The right of two arms on which a robot's suction head swings. Datum: pivot axis; sideways from the robot's middle plane.
- Pivot: a plastic bush, 14 mm shank, pressed in. Its 4 mm flange runs against the chassis wall, whose inner face is at 142.5.
- Head frame: upright rear face 100 ahead of the pivot; two M5 screws from behind, 156 out, 8 below and 12 above the pivot.
- Spring from below: its seat has a 6 mm stub, 39 ahead and 114 out, and bears 33 above the pivot. Up to 60 N.
- Travel: 3.2 degrees down, 7.7 up, ended by a fixed 18 mm rubber sleeve 58 above the pivot.
- The drives can push the head against an obstacle with 200 N, half of it through each arm.
- Dusty, indoors. 200 a year.

Three faces at right angles are needed: one in the plane of swing, one across for the head frame and one level for the spring. That is a bent sheet, laser-cut from 3 mm DC01 steel, with the bush's hole reamed and the whole powder coated except that hole. It is masked, since a coat of 0.08 mm would narrow it by 0.16 mm and squeeze the bush onto its pin.

The web's outer face lies at 138 mm, which leaves the bush's flange 0.5 mm of play at the chassis wall. The foot is 38 mm high. A push of 100 N acts 19.5 mm beside the web and bends it with 100 x 19.5 / 57 = 34 MPa. The spring's tab is 24 mm wide and sees 60 x 21 / 36 = 35 MPa. Both are far below yield.

A horn above the pivot holds a curved slot, 19 mm wide, round the rubber sleeve. One slot ends the travel both ways, and its ends are set so that the sleeve touches at exactly 3.2 and 7.7 degrees.

CAD program (FreeCAD, mm):

```python
"""Right arm.

The origin lies on the floor in the robot's middle plane, 60 behind the pivot axis and 60 below it; -x is ahead, +y right and +z up.
"""

import math
import FreeCAD as App
import Part
from FreeCAD import Vector

X, Y, Z = Vector(1, 0, 0), Vector(0, 1, 0), Vector(0, 0, 1)
CLEAR = {3: 3.4, 4: 4.5, 5: 5.5, 6: 6.6, 10: 11}  # clearance holes by thread
PIVOT = (-60, 60)  # x, z
BRUSH_REACH, HEAD_TRAVEL = 180, (-10, 24)
HEAD_RANGE = [round(math.degrees(math.asin(h / BRUSH_REACH)), 1) for h in HEAD_TRAVEL]
BUSH_D = 14
ARM_T, ARM_Y, ARM_TAB_Z, ARM_FOOT_Y = 3, 138, 96, 168
ARM_SCREWS = [(156, 52), (156, 72)]  # y, z
STOP_RADIUS, BUFFER_D = 58, 18
SPRING_AT = (-99, 114)
SEAT_STUB_D = 6
HEAD_FRAME_X = (-340, -160)


def about(centre, size):
    return centre - size / 2, centre + size / 2


def outline(points, place):
    """A face through (u, v) or (u, v, corner radius); place turns u, v into a point in space."""
    corners = [place(p[0], p[1]) for p in points]
    radii = [p[2] if len(p) == 3 else 0 for p in points]
    starts, arcs, ends = [], [], []
    for i, (corner, r) in enumerate(zip(corners, radii)):
        if not r:
            starts.append(corner)
            arcs.append(None)
            ends.append(corner)
            continue
        back = (corners[i - 1] - corner).normalize()
        ahead = (corners[(i + 1) % len(corners)] - corner).normalize()
        half = back.getAngle(ahead) / 2
        start = corner + back * (r / math.tan(half))
        end = corner + ahead * (r / math.tan(half))
        middle = corner + (back + ahead).normalize() * (r / math.sin(half) - r)
        starts.append(start)
        arcs.append(Part.Arc(start, middle, end).toShape())
        ends.append(end)
    edges = []
    for i, arc in enumerate(arcs):
        if arc:
            edges.append(arc)
        edges.append(Part.LineSegment(ends[i], starts[(i + 1) % len(starts)]).toShape())
    return Part.Face(Part.Wire(edges))


def strip(points, t, place):
    """Section of a bent sheet: the points run along one face, and the metal lies to their left."""
    r, path = t, [Vector(u, v, 0) for u, v in points]
    left = [Z.cross(b - a).normalize() for a, b in zip(path, path[1:])]
    near, far = [(path[0], 0)], [(path[0] + left[0] * t, 0)]
    for corner, before, after in zip(path[1:], left, left[1:]):
        inward = before.cross(after).z > 0
        near.append((corner, r + t if inward else r))
        far.append((corner + (before + after) * (t / (1 + before.dot(after))), r if inward else r + t))
    ring = near + [(path[-1], 0), (path[-1] + left[-1] * t, 0)] + far[::-1]
    return outline([(p.x, p.y, radius) for p, radius in ring], place)


def rods(points, way, d, length):
    return [Part.makeCylinder(d / 2, length, Vector(*p), way) for p in points]


(px, pz), inner = PIVOT, ARM_Y - ARM_T
front, low, high, shoulder = HEAD_FRAME_X[1] + 2 * ARM_T, ARM_SCREWS[0][1] - 9, ARM_SCREWS[1][1] + 9, ARM_TAB_Z - 3 * ARM_T
horn, tab = pz + STOP_RADIUS + 16, about(SPRING_AT[0], 24)
web = [(front, low), (px + 15, low, 14), (px + 15, horn - 32), (px + 21, horn - 26, 4), (px + 21, horn, 8), (px - 24, horn, 8),
    (px - 24, shoulder - 4), (tab[1], shoulder - 4), (tab[1], shoulder), (tab[0], shoulder), (tab[0], high), (front, high)]
foot = [(HEAD_FRAME_X[1], ARM_FOOT_Y), (HEAD_FRAME_X[1], inner), (front + 1, inner)]
seat = [(ARM_Y, shoulder - 1), (ARM_Y, ARM_TAB_Z), (SPRING_AT[1] - 12, ARM_TAB_Z)]

arm = outline(web, lambda x, z: Vector(x, inner, z)).extrude(Y * ARM_T)
arm = arm.multiFuse([
    strip(foot, ARM_T, lambda x, y: Vector(x, y, low)).extrude(Z * (high - low)),
    strip(seat, ARM_T, lambda y, z: Vector(tab[0], y, z)).extrude(X * (tab[1] - tab[0])),
]).removeSplitter()


def swing(radius, angle, along=0):
    """A point above the pivot, turned towards -x by angle, then moved along the tangent."""
    return Vector(px - radius * math.sin(angle) - along * math.cos(angle), inner - 1,
        pz + radius * math.cos(angle) - along * math.sin(angle))


# Curved slot for the stop buffer
a, b = [math.radians(h) - math.copysign(0.5 / STOP_RADIUS, h) for h in HEAD_RANGE]
reach = BUFFER_D / 2 + 0.5
outer_r, inner_r = STOP_RADIUS + reach, STOP_RADIUS - reach
slot = Part.Face(Part.Wire([
    Part.Arc(swing(outer_r, a), swing(outer_r, (a + b) / 2), swing(outer_r, b)).toShape(),
    Part.Arc(swing(outer_r, b), swing(STOP_RADIUS, b, reach), swing(inner_r, b)).toShape(),
    Part.Arc(swing(inner_r, b), swing(inner_r, (a + b) / 2), swing(inner_r, a)).toShape(),
    Part.Arc(swing(inner_r, a), swing(STOP_RADIUS, a, -reach), swing(outer_r, a)).toShape(),
])).extrude(Y * (ARM_T + 2))

holes = rods([(px, inner, pz)], Y, BUSH_D, ARM_T)
holes += rods([(HEAD_FRAME_X[1], y, z) for y, z in ARM_SCREWS], X, CLEAR[5], ARM_T)
holes += rods([(SPRING_AT[0], SPRING_AT[1], ARM_TAB_Z)], -Z, SEAT_STUB_D + 0.3, ARM_T)
for tool in [slot] + holes:
    arm = arm.cut(tool)

result = arm.removeSplitter()
Part.show(result)
```
